A gantry robot's runway stands on braced columns, and each column and brace share one foot beam. This part joins that beam to the concrete floor. The beam is 1,000 mm long and 350 mm wide and stands centred on the part, its length across the runway. In the worst case 6 kN pushes across the runway, 4.2 m above the floor. The floor takes M24 anchors with 32 mm sleeves and 53 mm washers. On the inward side a floor duct begins 563 mm from the beam's middle. The frame's earth cable arrives on that side and ends in an M8 ring lug. The hall is dry and dusty. 36 are needed a year.

The job is to spread an overturning moment of 6 kN × 4.2 m = 25 kN m into the floor. I use an S355 plate, laser-cut with its four anchor holes, 1,100 × 540 × 25 mm. Its inner edge stops 13 mm short of the duct.

Four anchors stand 900 mm apart along the beam, so the two on the lifting side take 25 / 0.9 / 2 = 14 kN each. Across the beam they are 450 mm apart. That puts them 50 mm outside its sides and leaves about 24 mm between washer and beam for the weld.

At the beam's side, a 100 mm strip of plate sees 14,000 × 50 / (100 × 25² / 6) = 67 MPa. The holes are 35 mm, which gives the 32 mm sleeves 3 mm for setting the column. A tapped M8 hole beside the beam, on the inward side, takes the earth lug. Its 6.8 mm core hole is drilled, as it is too small to laser-cut cleanly through 25 mm.

CAD program (CadQuery, mm):

```python
"""Sole plate."""

import cadquery as cq

ANCHOR_HOLE = 35

BASE_T = 25
SOLE, SOLE_ANCHORS = (1100, 540), (900, 450)  # M24
SOLE_EARTH = (-300, 215)  # M8 for the frame's earth wire

# A plate with rounded corners
plate = cq.Workplane("XY").rect(*SOLE).extrude(BASE_T).edges("|Z").fillet(20)

# Holes down from the top face; threads are drawn at their major diameter.
top = cq.Workplane("XY", origin=(0, 0, BASE_T))
anchors = top.rarray(*SOLE_ANCHORS, 2, 2).circle(ANCHOR_HOLE / 2).extrude(-BASE_T)
earth = top.pushPoints([SOLE_EARTH]).circle(8 / 2).extrude(-BASE_T)

result = plate.cut(anchors).cut(earth)
```
